This is the pressure housing of a pneumatic rotary actuator, 3,000 a year, for 1 MPa and 0 to 60 °C, with magnetic switches reading the pistons through its wall. From the crossing of bore (X) and shaft (Z): a 196 mm piston group with 100 mm seals travels 67 mm between cover spigots reaching 6 mm into each end, each cover held by four M12 screws on an 85 mm square; the machine bolts to faces at z = ±56 by four M12 on the same square; a 55 x 9 bearing stands at z = -54.8, loaded with 4.3 kN mostly along X and 980 N downwards. A 61.02 mm bearing retainer enters from the top down to z = 43.8, its 46 mm wide ears resting at z = 50 on four M4 screws, 30 (X) by 76 mm apart, and two switch rails sit on one side at z = ±23, each on two M2.5 screws 60 mm apart.

The length follows from the travel: 196 + 67 + 2 x 6 = 275 mm. The section is constant, so I extrude a 112 mm square tube in 6063-T6, which is non-magnetic, then saw it, mill seats and threads, hone the bore to 100 mm and hard anodise it. The wall is 6 mm at the middle of each side. The corners are thick, and the M12 threads go there.

The thin wall governs the lower bearing. Its seat, 54.97 mm for a press fit, goes down to a 1.2 mm lip. That leaves 4.8 mm of seat height at the lowest place, just above the middle of the 9 mm ring, where the balls run. The 980 N bends the lip with about 40 MPa. At 60 °C the aluminium outgrows the steel ring by 0.025 mm. A 54.97 mm seat keeps a full-size ring 0.005 mm tight, but a seat at the loose end of P7 (54.979 mm) leaves the smallest ring (54.987 mm) 0.017 mm loose. So the press fit alone is not enough, and I also bond the ring in with retaining compound, which holds it where the heat frees the press fit. The compound goes on the degreased seat in a thin film, kept away from the balls, and cures before any grease goes in.

The top opening is 61 mm, a light press for the retainer, with a 6 mm deep pocket for its ears. The ears lie across the bore, over the thicker wall, so their M4 threads can be 9 mm deep. A 30 degree lead-in at each end of the bore protects the seals.

The part in CadQuery (millimetres):

```python
"""Body."""

from math import radians, tan
import cadquery as cq

BODY_LENGTH = 275
SIDE = 112
EDGE_RADIUS = 5
BORE = 100
BORE_LEAD = 1.5  # length of the 30 degree lead-in for the seals
BOLT_SQUARE = 85  # cover screws and mounting holes
MOUNT_THREAD, MOUNT_DRILL = 14, 18  # depths of the M12 mounting holes
END_THREAD, END_DRILL = 31, 35  # depths of the M12 holes for the covers
FLUTE_WIDTH, FLUTE_DEPTH = 6.5, 1  # the round grooves that the switches lie in
SWITCH_OFFSET = 11.5  # from a rail's middle to its switches' middle
RAIL_OFFSET = 2 * SWITCH_OFFSET
RAIL_SCREW_PITCH = 60
RAIL_THREAD, RAIL_DRILL = 5.5, 7
SPARE_THREAD, SPARE_DRILL = 3, 4  # the holes for a single, middle rail
TAP_DRILL = {2.5: 2.05, 4: 3.3, 10: 8.5, 12: 10.2}
DRILL_POINT = 118
BREAK = 0.5  # lead-in chamfers
THREAD_MOUTH = 0.3
BEARING_DIA = 55
BEARING_WIDTH = 9
SEAT_DIA = BEARING_DIA - 0.03  # 55 P7, with the ring bonded in by retaining compound: toward P7's loose end the press fit alone may let go at 60 C
SEAT_FLOOR = 1.2  # the lip under the lower bearing: 40 MPa at the full thrust
SEAT_LEAD, SEAT_LEAD_ANGLE = 7, 30  # lead-in above the ring, running out in the bore
RELIEF_DIA = 48
CUP_WALL = 3
RETAINER_DIA = BEARING_DIA + 2 * CUP_WALL
POCKET_DEPTH = 6
EAR_OFFSET, EAR_PITCH = 38, 30  # two screws in each ear
EAR_RADIUS = 8
EAR_BLEND = 6
EAR_PLAY = 0.3  # round each ear
EAR_THREAD, EAR_DRILL = 9, 11
LOWER_BEARING_AT = -SIDE / 2 + SEAT_FLOOR
BOLTS = [(a * BOLT_SQUARE / 2, b * BOLT_SQUARE / 2) for a in (-1, 1) for b in (-1, 1)]
EAR_SCREWS = [(a * EAR_PITCH / 2, b * EAR_OFFSET) for b in (-1, 1) for a in (b, -b)]


def point_length(dia, angle=DRILL_POINT):
    return dia / 2 / tan(radians(angle / 2))


def turned(profile):
    """The solid that the (radius, z) outline sweeps about z."""
    return cq.Workplane("XZ").polyline(profile).close().revolve(360, (0, 0, 0), (0, 1, 0))


def tapped_hole(dia, thread, drilled):
    """A blind tapped hole below z = 0, with its countersink and the drill's point."""
    r, c = dia / 2, TAP_DRILL[dia] / 2
    return turned([(0, 0), (r + THREAD_MOUTH, 0), (r, -THREAD_MOUTH), (r, -thread), (c, -thread), (c, -drilled), (0, -drilled - point_length(2 * c))]).val()


def ear_pocket(hub, ear):
    """A round pocket with two broad ears on the y axis, where the body's wall is thick."""
    return (
        cq.Workplane(top)
        .rect(EAR_PITCH + 2 * ear, 2 * (EAR_OFFSET + ear))
        .extrude(-POCKET_DEPTH)
        .edges("|Z")
        .fillet(ear)
        .union(cq.Workplane(top).circle(hub).extrude(-POCKET_DEPTH))
        .edges("|Z")
        .filter(lambda e: 1 < abs(e.Center().y) < hub)
        .fillet(EAR_BLEND)
    )


def body_section():
    """The extruded section, with the switch side toward -y."""
    flute_radius = (FLUTE_WIDTH**2 / 4 + FLUTE_DEPTH**2) / (2 * FLUTE_DEPTH)
    flutes = [(-SIDE / 2 - flute_radius + FLUTE_DEPTH, s * SWITCH_OFFSET) for s in (-1, 1)]
    return (
        cq.Workplane("YZ")
        .rect(SIDE, SIDE)
        .extrude(BODY_LENGTH / 2, both=True)
        .edges("|X")
        .fillet(EDGE_RADIUS)
        .cut(cq.Workplane("YZ").circle(BORE / 2).extrude(BODY_LENGTH / 2, both=True))
        .cut(cq.Workplane("YZ").pushPoints(flutes).circle(flute_radius).extrude(BODY_LENGTH / 2, both=True))
    )


top = cq.Plane((0, 0, SIDE / 2), (1, 0, 0), (0, 0, 1))
front = cq.Plane((0, -SIDE / 2, 0), (1, 0, 0), (0, -1, 0))
bottom = cq.Plane((0, 0, -SIDE / 2), (1, 0, 0), (0, 0, -1))
ends = [cq.Plane((s * BODY_LENGTH / 2, 0, 0), (0, 1, 0), (s, 0, 0)) for s in (-1, 1)]

body = body_section()
bore_lead = turned([(0, 0), (BORE / 2 + BORE_LEAD * tan(radians(30)), 0), (BORE / 2, -BORE_LEAD), (0, -BORE_LEAD)]).val()
end_hole = tapped_hole(12, END_THREAD, END_DRILL)
for end in ends:
    body = body.cut(cq.Workplane(obj=bore_lead.moved(cq.Location(end))))
    body = body.cut(cq.Workplane(end).pushPoints(BOLTS).eachpoint(lambda loc: end_hole.moved(loc), True))

# mounting faces: 4 x M12 on an 85 square
mount_hole = tapped_hole(12, MOUNT_THREAD, MOUNT_DRILL)
for face in (top, bottom):
    body = body.cut(cq.Workplane(face).pushPoints(BOLTS).eachpoint(lambda loc: mount_hole.moved(loc), True))

# The retainer's seat
body = (
    body.cut(cq.Workplane(top).circle(RETAINER_DIA / 2).extrude(-SIDE / 2))
    .cut(ear_pocket(RETAINER_DIA / 2, EAR_RADIUS + EAR_PLAY))
    .edges(
        cq.selectors.BoxSelector(
            (-RETAINER_DIA / 2 - 1, -BORE / 2, SIDE / 2 - 0.01),
            (RETAINER_DIA / 2 + 1, BORE / 2, SIDE / 2 + 0.01),
        )
    )
    .chamfer(BREAK)
)
ear_hole = tapped_hole(4, EAR_THREAD, EAR_DRILL)
body = body.cut(
    cq.Workplane(top).workplane(offset=-POCKET_DEPTH).pushPoints(EAR_SCREWS).eachpoint(lambda loc: ear_hole.moved(loc), True)
)

# The lower bearing's seat, with its lead-in and its lip
seat, lip, ring_top = SEAT_DIA / 2, RELIEF_DIA / 2, LOWER_BEARING_AT + BEARING_WIDTH
body = body.cut(
    turned([(0, ring_top + SEAT_LEAD), (seat + SEAT_LEAD * tan(radians(SEAT_LEAD_ANGLE)), ring_top + SEAT_LEAD), (seat, ring_top),
            (seat, LOWER_BEARING_AT), (lip, LOWER_BEARING_AT), (lip, -SIDE / 2 + THREAD_MOUTH), (lip + THREAD_MOUTH, -SIDE / 2), (0, -SIDE / 2)])
)

rail_hole = tapped_hole(2.5, RAIL_THREAD, RAIL_DRILL)
spare_hole = tapped_hole(2.5, SPARE_THREAD, SPARE_DRILL)
body = body.cut(
    cq.Workplane(front).rarray(RAIL_SCREW_PITCH, 2 * RAIL_OFFSET, 2, 2).eachpoint(lambda loc: rail_hole.moved(loc), True)
).cut(
    cq.Workplane(front).rarray(RAIL_SCREW_PITCH, 1, 2, 1).eachpoint(lambda loc: spare_hole.moved(loc), True)
)

result = body
```
